Fourteen magnets turn around the stator of a quadcopter's motor. A ring must hold them against the spin and close their magnetic circuit.

Heights from the motor's mounting face:

- The magnets span 7.6 to 14.6 mm. Their outer faces lie at a radius of 12.95 mm and are glued in.
- The ring is carried by an aluminium spigot, 26.04 mm across, from 12.1 mm up to a shoulder at 15.7 mm. The shoulder is 28 mm across. Below 14.6 mm the spigot is cut into fourteen teeth, one between each two magnets.
- The motor's leads pass beneath, up to 5.5 mm.
- Each magnet weighs 0.4 g, with its centre at a radius of 12.1 mm; full speed is 28,500 rpm.

The ring must run true, as the air gap is only 0.25 mm, and bear damp grass. Yearly need: 800.

Only a magnetic metal closes the circuit, so the ring is steel, a free-cutting grade that turns cleanly. Outside and bore are cut from tube in one chucking, which keeps the wall even and the rotor near balance. Blackening slows rust.

The 26 mm bore presses on the spigot 0.04 mm tight, and leaves a 0.05 mm glue line over the magnets. The outside is 28 mm, flush with the shoulder, for a 1 mm wall. From 7.2 to 15.7 mm the ring covers the magnets' whole length.

Each magnet pulls outward with 0.0004 x 0.0121 x 2984² = 43 N. Together they put 14 x 43 / 2π = 96 N of tension into a section of 8.5 mm², or 11 MPa; the ring's own mass adds 13 MPa. That widens the bore by about 0.003 mm, far less than the press fit. Small chamfers of 0.2 mm lead it on.

CAD program (build123d, mm):

```python
"""Rotor ring."""

from build123d import *

BELL_D, RING_ID, RING_Z, RING_TOP = 28, 26, 7.2, 15.7
RING_EDGE = 0.2
UP = (Align.CENTER, Align.CENTER, Align.MIN)

with BuildPart() as ring:
    with Locations((0, 0, RING_Z)):
        Cylinder(BELL_D / 2, RING_TOP - RING_Z, align=UP)
        Hole(RING_ID / 2)
    chamfer(ring.edges().filter_by(GeomType.CIRCLE), RING_EDGE)

result = ring.part
```
